Compressed air enters a door boring machine at the back of its left leg. The leg is a welded box, and this is its rear wall. Positions are from the leg's upright centre line and from the floor.
- The leg's side walls are 165 mm apart inside. The wall stands on a foot plate at 5 mm and ends at 730 mm, under the table frame.
- The air service unit hangs outside on two M5 screws, 15 mm either side of the centre line at height 605 mm. It weighs 0.75 kg, about 25 mm off the wall.
- Its outlet faces the wall 62 mm from the centre line, toward the machine's middle, at height 560 mm. An 8 mm plastic tube runs from it into the leg through a rubber grommet made for a 32 mm hole.
- The screws are driven from outside and must come out again for service.
- Yearly need: 300.

The wall closes the leg, holds the air unit and lets one tube in. It is a flat plate, 165 x 725 mm, laser cut from 2.5 mm S235, welded into the leg and powder coated.

The air unit asks little of it: 0.75 × 9.81 × 0.025 = 0.2 N m. The thread matters more. M5 cut in 2.5 mm sheet has about three turns, poor for screws that come out at service. The two holes are therefore 6.4 mm, for self-clinching nuts pressed in from inside before the leg is closed.

The 32 mm hole sits straight opposite the unit's outlet, so the tube goes through without a bend, and the grommet keeps the cut edge off it. The hole's edge comes within 4.5 mm of the plate's side. That is enough, because the side wall is welded along there.

The part in build123d (millimetres):

```python
"""Left leg back."""

from build123d import *

BASE_H = 730
LEG_W = 170
LEG_T = 2.5
LEG_IN = LEG_W - 2 * LEG_T
FOOT_T = 5
GROMMET_D = 32
AIR_UNIT_Z = 560
AIR_UNIT_SCREWS = [(-15, 45), (15, 45)]
AIR_OUTLET_X = 62
CLINCH_HOLE = 6.4  # for self-clinching nuts M5
X, Y, Z = Vector(1, 0, 0), Vector(0, 1, 0), Vector(0, 0, 1)
CUT = Mode.SUBTRACT
STANDING = (Align.CENTER, Align.CENTER, Align.MIN)


def at(point, way=Z):
    """A place whose z axis points along way."""
    return Plane(origin=point, x_dir=Y if abs(Vector(way).X) > 0.9 else X, z_dir=way).location


def block(x0, x1, y0, y1, z0, z1, mode=Mode.ADD):
    with Locations(((x0 + x1) / 2, (y0 + y1) / 2, (z0 + z1) / 2)):
        Box(abs(x1 - x0), abs(y1 - y0), abs(z1 - z0), mode=mode)


def boss(d, points, way, length, mode=Mode.ADD):
    with Locations(*[at(p, way) for p in points]):
        Cylinder(d / 2, length, align=STANDING, mode=mode)


def drill(d, points, way, depth):
    boss(d, points, way, depth, CUT)


with BuildPart() as p:
    block(-LEG_IN / 2, LEG_IN / 2, -LEG_T, 0, FOOT_T, BASE_H)
    drill(CLINCH_HOLE, [(x, 0, AIR_UNIT_Z + z) for x, z in AIR_UNIT_SCREWS], -Y, LEG_T)
    drill(GROMMET_D, [(AIR_OUTLET_X, 0, AIR_UNIT_Z)], -Y, LEG_T)

result = p.part
```
